The cap guides spray air round the glue nozzle of an automatic gun, so that it leaves as an even ring. Datum: the gun head's front face; positions run forward.

1. Head: stainless steel, front face 26 × 22 mm with its edge rounded by 1 mm; M14 × 1 internal thread, 8 mm deep; air enters behind it at 6 bar.
2. Nozzle on the same axis: 9 mm diameter up to 26 mm, then a cone to 2.5 mm diameter at 32 mm, straight to its tip at 35 mm.
3. The air ring must be the narrowest place between cap and nozzle, and level with the nozzle's tip.
4. Dried glue is cleaned off daily; the cap is removed with a spanner.
5. Water-based glue and washing water. 1,500 a year.

The ring of air must be concentric with the nozzle, so thread, bore and outlet are turned or drilled about one axis. Stainless steel 303 cuts well and withstands water and daily cleaning. Dry, its thread would gall in the stainless head, so it is greased each time the cap goes back on.

A 10 mm bore leaves 0.5 mm round the nozzle, an area of 15 mm². The 4 mm outlet round the 2.5 mm tip leaves 0.75 mm and 7.7 mm², about half as much, so the air spreads round the nozzle before it leaves. The front ends at 35 mm, level with the tip, and is domed down to a 7 mm face, which leaves little for glue to settle on.

A 20 mm shoulder seats on the head. The relief behind the thread leaves a 1.2 mm wall; 6 bar stresses it by about 2.5 MPa. The spanner loads it far more: at 10 Nm the greased thread (friction 0.12) pulls with about 4.8 kN, which is 113 MPa on the relief's 42 mm². 303 yields from about 190 MPa, and 25 Nm, an easy pull on a 22 mm spanner, would pass that. The cap is therefore tightened to 10 Nm and no more. The hexagon is 22 mm across flats, for a standard spanner. A groove separates it from the shoulder.

The model, in CadQuery:

```python
"""Air cap."""

import math
import cadquery as cq

DRILL_POINT = 140
NOZZLE_TIP = 35
START, EDGE = -6, 0.4
BORE, OUTLET = 10, 4
across, start, end = 22, 12, NOZZLE_TIP

# Turned outside, with the dome up to the nozzle tip
body = (
    cq.Workplane("XZ")
    .moveTo(0, START)
    .lineTo(14 / 2 - EDGE, START)
    .lineTo(14 / 2, START + EDGE)
    .lineTo(14 / 2, -2 - EDGE)
    .lineTo(14 / 2 - EDGE, -2)
    .lineTo(12.4 / 2, -2)
    .lineTo(12.4 / 2, 0)
    .lineTo(20 / 2, 0)
    .lineTo(20 / 2, 7)
    .lineTo(15 / 2, 7)
    .lineTo(15 / 2, start)
    .lineTo(25 / 2 - EDGE, start)
    .lineTo(25 / 2, start + EDGE)
    .lineTo(25 / 2, 26)
    .radiusArc((7 / 2, NOZZLE_TIP), -10)
    .lineTo(0, NOZZLE_TIP)
    .close()
    .revolve(360, (0, 0), (0, 1))
)

# Blind bore with its drill point, and the outlet through the tip
floor = NOZZLE_TIP - 3
bore = (
    cq.Workplane("XZ")
    .polyline([
        (0, START),
        (BORE / 2, START),
        (BORE / 2, floor),
        (0, floor + BORE / 2 / math.tan(math.radians(DRILL_POINT / 2))),
    ])
    .close()
    .revolve(360, (0, 0), (0, 1))
)
outlet = cq.Workplane("XY", origin=(0, 0, floor)).circle(OUTLET / 2).extrude(NOZZLE_TIP - floor)

# Hexagon, with corners on the X axis
flats = (
    cq.Workplane("XY", origin=(0, 0, start))
    .circle(across)
    .polygon(6, across / math.cos(math.radians(30)))
    .extrude(end - start)
)

result = body.cut(bore).cut(outlet).cut(flats)
```
